At the top of a robot's sheet-steel pedestal, one plate closes the shell and carries a roller conveyor. Seen from the pedestal's axis (x sideways, y to the rear), the shell's inner faces stand at x = ±220, its ends come to points at y = ±339, raked 15 degrees with 55 mm corners, and its 2 mm sides have slots 20.2 mm long at y = ±170; two conveyor bearers stand on the plate with M5 screws at (±108, ±240), and a plastic apron is held by M4 screws at x = ±205, y = 0 and ±200. M8 cap screws with 13 mm heads at (±150, ±200), 300 mm further down, are tightened from above, cables rise through the middle, and a bearer may press with 900 N near one of its screws; yearly need 300.

The plate passes the conveyor's load to the shell, and must let tools and cables through. It is laser-cut from 5 mm S235, tapped, welded in and powder-coated.

The outline follows the shell with 0.1 mm of play. Four tabs, 20 mm wide, reach through the side slots to the outer face, where they are welded and dressed flush.

A window of 354 x 344 mm leaves a frame. I take its front or rear strip as a beam across the 440 mm between the sides: 900 N at 112 mm from one side bends it with 75 Nm. About 133 mm of net depth there gives 554 mm³ and 136 MPa, below the 235 MPa yield.

That sum takes the strip as held at its own ends, but the tabs stand at y = ±170, 70 mm inside the bearer screws. With the tabs alone, the nearer side would get 671 N of the 900 N, and this overhang would bend the 43 mm wide side strip with 43 Nm where the window's corner ends. Its 179 mm³ would see 241 MPa, above the yield. So I also have plate and shell welded by a 30 mm stitch on each raked edge at x = ±108, four in all, laid from above and dressed flush for the apron. The load then lies midway between the stitches, at y = ±310, and the tabs. Even if the side strip is taken as clamped at the tab, 671 N on this 140 mm span bend it with 17.6 Nm, which gives 98 MPa. With 1 mm of throat left after dressing, one stitch could carry the whole 900 N at 30 MPa.

Holes of 26 mm over the deep screws pass their heads and the key. At 5 mm the plate holds the M4 and M5 threads itself, so no nuts are needed where nobody can reach below.

CAD program (build123d, mm):

```python
"""Pedestal head."""

import functools
import math
from build123d import *

LENGTH = 740
WIDTH = 500
RAKE, CORNER_R = 15, 85
WALL = 3  # formed covers
SKIRT_Z = 25
PEDESTAL_INSET = 28
PEDESTAL_T = 2
PLATE = 3
PAN_Z = SKIRT_Z + WALL
TAB = 20
MODULE_BOLTS = (300, 400)
HATCH = (354, 172)
PEDESTAL_PLATE = 5
PLATE_WINDOW, KEY_HOLE, PLATE_TABS = (HATCH[0], 2 * HATCH[1]), 26, 340  # in the pedestal's foot and head
APRON_SCREWS = [(x, y) for x in (-205, 205) for y in (-200, 0, 200)]
BEARER_X = 125
BEARER_SCREWS = [(side * (BEARER_X - 17), y) for side in (-1, 1) for y in (-240, 240)]
UP = (Align.CENTER, Align.CENTER, Align.MIN)


def cos(degrees):
    return math.cos(math.radians(degrees))


def tan(degrees):
    return math.tan(math.radians(degrees))


def grid(dx, dy, nx=2, ny=2, at=(0, 0)):
    return [(at[0] + (i - (nx - 1) / 2) * dx, at[1] + (j - (ny - 1) / 2) * dy) for i in range(nx) for j in range(ny)]


def nose(inset, x=0):
    """How far the raked end stands from the pedestal's axis, at a given x."""
    return LENGTH / 2 - inset / cos(RAKE) - abs(x) * tan(RAKE)


@functools.cache
def outline(half, front, rear, radius, z=0):
    """Six-sided plan with round corners; front and rear are (y at the point, y at the corners)."""
    with BuildSketch(Plane.XY.offset(z)) as shape:
        Polygon((0, front[0]), (half, front[1]), (half, rear[1]), (0, rear[0]), (-half, rear[1]), (-half, front[1]), align=None)
        fillet([v for v in shape.vertices() if abs(v.X) > 1], radius)
    return shape.sketch.face()


def plan(inset, z=0):
    """The outline of the robot's base, 740 x 500 mm, drawn in by inset."""
    half = WIDTH / 2 - inset
    return outline(half, (-nose(inset), -nose(inset, half)), (nose(inset), nose(inset, half)), CORNER_R - inset, z)


def tabs(places, size, z=PAN_Z, height=PLATE, mode=Mode.ADD):
    """Locating tabs on the part being built."""
    with Locations([(x, y, z) for x, y in places]):
        Box(*size, height, align=UP, mode=mode)


SKIN_X = WIDTH / 2 - PEDESTAL_INSET - PEDESTAL_T
PEDESTAL_TABS = grid(2 * SKIN_X, PLATE_TABS), (2 * PEDESTAL_T, TAB)


def pierce(*patterns):
    """Holes along z through the part being built: (places, diameter) for each pattern."""
    with BuildSketch() as holes:
        for places, diameter in patterns:
            with Locations(places):
                Circle(diameter / 2)
    extrude(holes.sketch, LENGTH, both=True, mode=Mode.SUBTRACT)


def pedestal_plate(*holes):
    with BuildPart() as plate:
        with BuildSketch():
            add(plan(PEDESTAL_INSET + PEDESTAL_T + 0.1))
            RectangleRounded(*PLATE_WINDOW, 30, mode=Mode.SUBTRACT)
        extrude(amount=PEDESTAL_PLATE)
        tabs(*PEDESTAL_TABS, 0, PEDESTAL_PLATE)
        pierce(*holes)
    return plate.part


# Welded to the shell at its tabs, and by a 30 mm stitch on each raked edge at x = -108 and 108, dressed flush
result = pedestal_plate((grid(*MODULE_BOLTS), KEY_HOLE), (APRON_SCREWS, 4), (BEARER_SCREWS, 5))
```
